- Takes knocks at a robot's corner before the laser scanner does. Same part at all four corners; two have a scanner.
- Datum: two M5 threads in the frame's pads, at x = 0, y = ±14 mm; x points out along the diagonal, z up from the pads.
- Scanner: from x = 23 to 141, up to z = 32. Cable outlets at its back leave 62 mm free between them.
- Above: a steel plate at z = 67. In front: the hood's inner face at x = 147.
- A rubber disc, 12 mm across and 3 thick, sits on the front at z = 50 and meets the hood.
- At the other two corners a cover hangs from two M4 screws at x = 74, y = ±11.
- Load: both drive motors push the robot against an obstacle, 760 N at the disc.
- 2,000 a year.

The only way from the pads to the front is up behind the scanner and over it. A bent strip does that: foot, upright, roof and nose, 56 mm wide so that it passes between the cable outlets. The roof clears the scanner by 3 mm. The nose stands at x = 143, 2 mm ahead of the scanner, and leaves 1 mm between disc and hood.

Pushed at z = 50, the strip is stressed most across the foot's screw holes: 760 x 48 / 120 = 304 MPa in 4 mm sheet. That is more than S235 can take, so I use S355, laser cut, bent and powder coated.

Two flanges rise from the roof's sides to 1 mm below the steel plate. They stiffen the roof, and in a hard knock they bear on the plate before the strip folds back. The nose narrows to 24 mm and sees 760 x 13 / 64 = 154 MPa at its root. Two 4.5 mm holes in the roof take the hanging cover.

The model, in CadQuery:

```python
"""Bumper plate. Its nose stands ahead of the scanner; in a knock its side flanges bear on the top plate.

The brief's datum, midway between the two M5 threads on the pads, lies here at x = -106, z = 225.
"""

import cadquery as cq

height = 300
hood_wall = 3
spacer_holes = [(-32, -11), (-32, 11)]
pad_z = 225
plate_t = 5
plate_z = height - hood_wall - plate_t
bumper_t, bumper_half, bumper_roof, bumper_screws, buffer_z = 4, 28, 260, [(-106, -14), (-106, 14)], 275
bumper_back = -89
bumper_front = 37
bumper_nose_half = 12
bumper_flanges = (-72, 10)
clear = {3: 3.4, 4: 4.5, 5: 5.5, 6: 6.6, 8: 9, 10: 11}

up, half, top = bumper_back + bumper_t, bumper_half, plate_z - 1
inner, outer = bumper_t, 2 * bumper_t  # bend radii
roof_top = bumper_roof + bumper_t

# Foot, riser and the back of the roof
back = (
    cq.Workplane("XZ")
    .moveTo(bumper_back - 27, pad_z)
    .lineTo(up - outer, pad_z)
    .tangentArcPoint((outer, outer))
    .lineTo(up, bumper_roof - inner)
    .tangentArcPoint((inner, inner))
    .lineTo(bumper_flanges[0], bumper_roof)
    .lineTo(bumper_flanges[0], roof_top)
    .lineTo(bumper_back + outer, roof_top)
    .tangentArcPoint((-outer, -outer))
    .lineTo(bumper_back, pad_z + bumper_t + inner)
    .tangentArcPoint((-inner, -inner))
    .lineTo(bumper_back - 27, pad_z + bumper_t)
    .close()
    .extrude(half, both=True)
)

# Roof with its two side flanges
channel = (
    cq.Workplane("YZ", origin=(bumper_flanges[0] + bumper_t, 0, 0))
    .moveTo(-half, top)
    .lineTo(-half, bumper_roof + outer)
    .tangentArcPoint((outer, -outer))
    .lineTo(half - outer, bumper_roof)
    .tangentArcPoint((outer, outer))
    .lineTo(half, top)
    .lineTo(half - bumper_t, top)
    .lineTo(half - bumper_t, roof_top + inner)
    .tangentArcPoint((-inner, -inner))
    .lineTo(-half + bumper_t + inner, roof_top)
    .tangentArcPoint((-inner, inner))
    .lineTo(-half + bumper_t, top)
    .close()
    .extrude(bumper_flanges[1] - bumper_flanges[0] - bumper_t)
)

# Web between the bend reliefs
web = cq.Workplane("XY", origin=(bumper_flanges[0], 0, bumper_roof)).box(
    bumper_flanges[1] - bumper_flanges[0], 2 * half - 5 * bumper_t, bumper_t, centered=(False, True, False)
)

# Nose, turned up at the front
nose = (
    cq.Workplane("XZ")
    .moveTo(0, bumper_roof)
    .lineTo(bumper_front - outer, bumper_roof)
    .tangentArcPoint((outer, outer))
    .lineTo(bumper_front, buffer_z + 8)
    .lineTo(bumper_front - bumper_t, buffer_z + 8)
    .lineTo(bumper_front - bumper_t, roof_top + inner)
    .tangentArcPoint((-inner, -inner))
    .lineTo(0, roof_top)
    .close()
    .extrude(bumper_nose_half, both=True)
)

screw_holes = (
    cq.Workplane("XY", origin=(0, 0, pad_z)).pushPoints(bumper_screws).circle(clear[5] / 2).extrude(bumper_t)
)
roof_holes = (
    cq.Workplane("XY", origin=(0, 0, bumper_roof)).pushPoints(spacer_holes).circle(clear[4] / 2).extrude(bumper_t)
)

result = back.union(web).union(channel).union(nose).cut(screw_holes).cut(roof_holes)
```
